We have three hand-posed pivots on a toy hand, at the thumb and on both sides of the wrist. Each is a hub on a fixed ABS post, and each needs a washer that keeps the hub on and gives it steady friction.

Take the end of the post as datum. The post is 10 across, with a 2.4 hole for a 3 mm tapping screw, whose head is 5.7 wide and 2.5 high. Two opposite notches, 2.2 wide and 1.6 deep, run from 2.7 off the axis to the post's edge. The hub's outer face is 2.8 above the datum. Its recess is 24.6 wide at the mouth, with a floor 0.5 below the datum.

A bought wave spring, 17.8 × 21.6, presses on that floor. It gives 30 N at a height of 1.1. The hub is turned back and forth for years, and the screw must not work loose. Annual quantity: 300,000.

If the friction depended on how hard the screw is driven, every toy would feel different. So the washer clamps solidly on the post's end, and the wave spring alone presses on the hub. The gap to the hub's floor is 0.5, and a ring groove 0.6 deep in the underside makes up the spring's 1.1.

The turning hub drags the washer round with it and would undo the screw. Two keys, 2 wide and 0.8 high, sit in the post's notches and take that drag.

The washer is 24 across and 3 thick, with a raised collar round the screw's head. The head sits on a 1.4 floor and ends about level with the collar, so nothing sharp stands out.

ABS is enough, as the steel spring does the rubbing. It comes from a plain open-and-shut mould. The gate is on the end of one key, where the notch is deep enough to hide its stub; the faces that seat stay clean.

CAD program (FreeCAD, mm):

```python
"""Pivot washer."""

import math

import FreeCAD as App
import Part
from FreeCAD import Vector

DRAFT = 1
PLAY = 0.2  # between moulded pieces that move
CLEAR = 3.4
POST = 10
WASHER_D = 24
WASHER_FLOOR = 1.4
WASHER_GAP, WASHER_KEY = 0.5, (2.8, 2, 0.8)  # to the hub; inner radius, width and height of the keys that keep it from turning
WAVE = (17.8, 21.6, 1.1, 0.3)  # bore, outside, fitted height and sheet of a wave washer for a 608 bearing, 2.06 high when free; it gives the friction


def turned(points):
    """The solid that a section through corners (radius, height) sweeps about the z axis."""
    corners = [Vector(x, 0, z) for x, z in points]
    face = Part.Face(Part.makePolygon(corners + corners[:1]))
    return face.revolve(Vector(0, 0, 0), Vector(0, 0, 1), 360)


r, (inside, width, height) = WASHER_D / 2, WASHER_KEY
slope = math.tan(math.radians(DRAFT))

washer = turned([(CLEAR / 2, 0), (r, 0), (r, 2.4), (r - 0.6, 3), (7.6, 3), (6.4, 3.8), (4.6, 3.8), (3.3, 3), (3.2, WASHER_FLOOR), (CLEAR / 2, WASHER_FLOOR)])
rim = [e for e in washer.Edges if abs(e.CenterOfMass.z - 3.8) < 1e-4]
washer = washer.makeFillet(0.8, rim)

# groove for the wave washer, narrower towards its floor
depth = WAVE[2] - WASHER_GAP
outer, inner = (WAVE[1] + 0.4) / 2, (WAVE[0] - 1) / 2
groove = Part.makeCone(outer, outer - depth * slope, depth).cut(
    Part.makeCone(inner, inner + depth * slope, depth))
washer = washer.cut(groove)

# keys, narrower towards their ends; the wedge tapers along y, which is turned to -z
outside = POST / 2 - PLAY
taper = height * slope
key = Part.makeWedge(
    inside, 0, -width / 2, -width / 2 + taper, inside + taper,
    outside, height, width / 2, width / 2 - taper, outside - taper,
).rotated(Vector(0, 0, 0), Vector(1, 0, 0), -90)
for angle in (180, 0):
    washer = washer.fuse(key.rotated(Vector(0, 0, 0), Vector(0, 0, 1), angle))

result = washer.removeSplitter()
Part.show(result)
```
